- Closes a robot vacuum's fan scroll and leads its exhaust up to slots in the side wall.
- Datum: fan axis, top of the scroll's wall.
- Scroll: radius 40.5 mm, 3 less each quarter turn; its duct runs toward +x between y = 24.5 and 42.
- Impeller: blade tops at z = -0.8, blades from radius 20 outward; a dome 32 across rises through the middle.
- Slots: z = 10 to 23, near x = 110, y = 34. The robot's wall has an inner radius of 112.7 about (0, 67).
- Screw posts, 5.4 across at the top: (-34, 33), (-31, -31), (29, -29), (80, 48.5).
- An intake hood with 1.4 walls stands on top: 51 wide, front at y = 45.4, round at the rear about the fan axis. It brings down a 50 N thumb push.
- Two 1.3 mm leads leave through a 4.6 slot in the scroll's wall at (-39.7, 0), lying on z = -13.
- 200,000 a year.

One ABS moulding does the work of a lid and a duct. The plate is 1.6 mm thick and follows the scroll, with ears to the four posts. Collars round two of the posts locate it.

The intake is a cone, 44 mm across at the top and 42 at the blades, so air turns in smoothly past the dome. Over the duct the plate rises at 45 degrees into a cowl, whose slanting mouth follows the robot's wall. The mould's core fills the cowl and shuts on the cavity at that mouth, so no side core is needed.

A low rib fits inside the hood's wall and places it for cementing. A tongue reaches down the slot in the scroll's wall and closes it on the leads, so that little air escapes there.

Spread over the hood's 217 mm of wall, the thumb's 50 N is 0.23 N per mm. On a 15 mm span the plate sags about 0.35 mm under that wall, less than half of its 0.8 mm gap to the blades. That remains to be tested.

The part in build123d (millimetres):

```python
"""Fan cover. The origin is the robot's: the fan axis stands at (0, -67), and the top of the scroll's wall lies at z = 18.2."""

import math
from functools import cache
from build123d import *

DRAFT, CORE_DRAFT, SHUT_DRAFT = 1, 0.6, 3  # walls; posts and cores; steel that shuts on steel
WALL, THIN = 1.6, 1.2
LEAD = 0.3  # lead-in chamfer
BIG_CLEAR = 3.0
BIG_BOSS = 5.6
POCKET_WALL = 1.4
FAN_AT = (0, -67)
FAN_MOTOR_Z = 5.2
SPIRAL_R, SPIRAL_STEP, SPIRAL_WALL, SPIRAL_TOP = 40.5, 3, 1.4, 18.2
DUCT_W, INTAKE_D = 17.5, 42
DUCT_FRONT = FAN_AT[1] + SPIRAL_STEP / 2 + SPIRAL_R
DUCT_REAR = DUCT_FRONT - DUCT_W
COWL_X, COWL_TOP, COWL_MOUTH = 76, 42.5, (102.5, 109)
FAN_SCREWS = [(-34, -34), (-31, -98), (29, -96), (80, -18.5)]
FAN_COVER_TOP = SPIRAL_TOP + WALL
LEAD_SLOT = 4.2
HOOD_W = 51
HOOD_FRONT = -21.6
EAR_D = 7
WIRE_D = 1.3
FOOT = (Align.CENTER, Align.CENTER, Align.MIN)
CUT = Mode.SUBTRACT
CENTRE = [(0, 0)]


def tan(degrees):
    return math.tan(math.radians(degrees))


def polar(r, degrees, about=(0, 0)):
    return (about[0] + r * math.cos(math.radians(degrees)), about[1] + r * math.sin(math.radians(degrees)))


LEAD_SLOT_AT = (FAN_AT[0] + SPIRAL_STEP / 2 - SPIRAL_R - SPIRAL_WALL / 2, FAN_AT[1])


def rounded(size, radius, at=(0, 0), grow=0):
    with BuildSketch() as sketch:
        with Locations(at):
            if radius:
                RectangleRounded(size[0] + 2 * grow, size[1] + 2 * grow, radius + grow)
            else:
                Rectangle(size[0] + 2 * grow, size[1] + 2 * grow)
    return sketch.sketch


def strap(start, end, width):
    """A round-ended ear or rib between two points."""
    middle = ((start[0] + end[0]) / 2, (start[1] + end[1]) / 2)
    with BuildSketch() as sketch:
        SlotCenterPoint(middle, end, width)
    return sketch.sketch


def outline(points, plane=Plane.XY):
    """A closed outline; a third number rounds that corner."""
    with BuildSketch(plane) as sketch:
        with BuildLine():
            Polyline([p[:2] for p in points], close=True)
        make_face()
        for x, y, radius in (p for p in points if len(p) == 3):
            fillet(sketch.vertices().sort_by_distance((x, y, 0))[0], radius)
    return sketch.sketch


def spun(profile, places=CENTRE, mode=Mode.ADD):
    """An (r, z) profile revolved about an upright axis at each place."""
    for x, y in places:
        body = revolve(Pos(x, y) * outline(profile, Plane.XZ), Axis((x, y, 0), (0, 0, 1)), mode=mode)
    return body


def pad(sketch, z0, z1, draft=DRAFT, mode=Mode.ADD):
    """A sketch at height z0, extruded up or down to z1 and narrowing by the draft."""
    rising = extrude(Pos(Z=z0) * sketch, abs(z1 - z0), dir=(0, 0, 1), taper=draft, mode=mode if z1 > z0 else Mode.PRIVATE)
    return rising if z1 > z0 else mirror(rising, Plane.XY.offset(z0), mode=mode)


def post(places, d, z0, z1, draft=CORE_DRAFT, mode=Mode.ADD):
    """Round bosses or cored holes, d across at z0 and narrowing toward z1."""
    height = abs(z1 - z0)
    radii = (d / 2, d / 2 - height * tan(draft))[:: 1 if z1 > z0 else -1]
    with Locations([(x, y, min(z0, z1)) for x, y in places]):
        Cone(*radii, height, align=FOOT, mode=mode) if draft else Cylinder(d / 2, height, align=FOOT, mode=mode)


def bore(places, d, z0, z1, through=False, lead=LEAD):
    """Straight holes with a lead-in at z0, and at z1 too if they go through."""
    r, step = d / 2, math.copysign(lead, z1 - z0)
    far = [(r, z1 - step), (r + lead, z1)] if through else [(r, z1)]
    spun([(0, z0), (r + lead, z0), (r, z0 + step), *far, (0, z1)], places, CUT)


def spiral(grow, reach):
    """The fan's four-centre spiral, with its duct out to x = reach."""
    half, (x0, y0) = SPIRAL_STEP / 2, FAN_AT
    poles = [(x0 + half, y0 + half), (x0 - half, y0 + half), (x0 - half, y0 - half), (x0 + half, y0 - half)]
    radii = [SPIRAL_R + grow - k * SPIRAL_STEP for k in range(4)]
    front, rear = DUCT_FRONT + grow, DUCT_REAR - grow
    last = math.degrees(math.asin((rear - poles[3][1]) / radii[3]))
    tongue = polar(radii[3], last, poles[3])
    with BuildSketch() as sketch:
        with BuildLine():
            for k, sweep in enumerate((90, 90, 90, last)):
                CenterArc(poles[k], radii[k], 90 * (k + 1), sweep)
            Polyline(tongue, (reach, rear), (reach, front), (poles[0][0], front))
        make_face()
        fillet(sketch.vertices().sort_by_distance((*tongue, 0))[0], 0.8)
    return sketch.sketch


def hood_outline(grow=0):
    half, front = HOOD_W / 2 + grow, HOOD_FRONT + grow
    with BuildSketch() as sketch:
        with BuildLine():
            FilletPolyline((half, FAN_AT[1]), (half, front), (-half, front), (-half, FAN_AT[1]), radius=5 + grow)
            CenterArc(FAN_AT, half, 180, 180)
        make_face()
    return sketch.sketch


def cowl_form(inset, z0, past):
    """The rising end of the duct, which leads the air up to the slots."""
    rear, front = DUCT_REAR - WALL + inset, DUCT_FRONT + WALL - inset
    with BuildPart() as form:
        pad(outline([(COWL_X - 2, rear), (COWL_MOUTH[0] + past, rear), (COWL_MOUTH[1] + past, front), (COWL_X - 2, front)]), z0, COWL_TOP - inset, SHUT_DRAFT)
        ramp = Plane((COWL_X, 0, FAN_COVER_TOP - 1.4 * inset), z_dir=(1, 0, -1))
        split(bisect_by=ramp, keep=Keep.TOP)
    return form.part


@cache
def make_fan_cover():
    with BuildPart() as cover:
        with BuildSketch(Plane.XY.offset(SPIRAL_TOP)):
            add(spiral(WALL, COWL_X + 10))
            add(hood_outline())
            for at in FAN_SCREWS[:3]:
                add(strap(at, FAN_AT, EAR_D + 1))
            add(strap(FAN_SCREWS[3], (FAN_SCREWS[3][0], DUCT_FRONT), EAR_D + 1))
        extrude(amount=WALL)
        add(cowl_form(0, SPIRAL_TOP, 0))
        add(cowl_form(WALL, SPIRAL_TOP, 1.5), mode=CUT)
        post([FAN_AT], INTAKE_D + 2, FAN_COVER_TOP, SPIRAL_TOP, 30, CUT)
        # a rib that locates the hood, collars for two posts, and a tongue that closes the lead slot on the leads
        with BuildSketch(Plane.XY.offset(FAN_COVER_TOP)):
            add(hood_outline(-POCKET_WALL - 0.15) - hood_outline(-POCKET_WALL - 1.15))
        extrude(amount=0.8)
        post(FAN_SCREWS[1::2], EAR_D + 1, SPIRAL_TOP, SPIRAL_TOP - THIN, 0)
        bore(FAN_SCREWS[1::2], BIG_BOSS + 0.1, SPIRAL_TOP - THIN, SPIRAL_TOP, lead=0.2)
        pad(rounded((SPIRAL_WALL, LEAD_SLOT), 0, LEAD_SLOT_AT), SPIRAL_TOP, FAN_MOTOR_Z + WIRE_D)
        post(FAN_SCREWS, BIG_CLEAR, SPIRAL_TOP, FAN_COVER_TOP, 0, CUT)
    return cover.part


result = make_fan_cover()
```
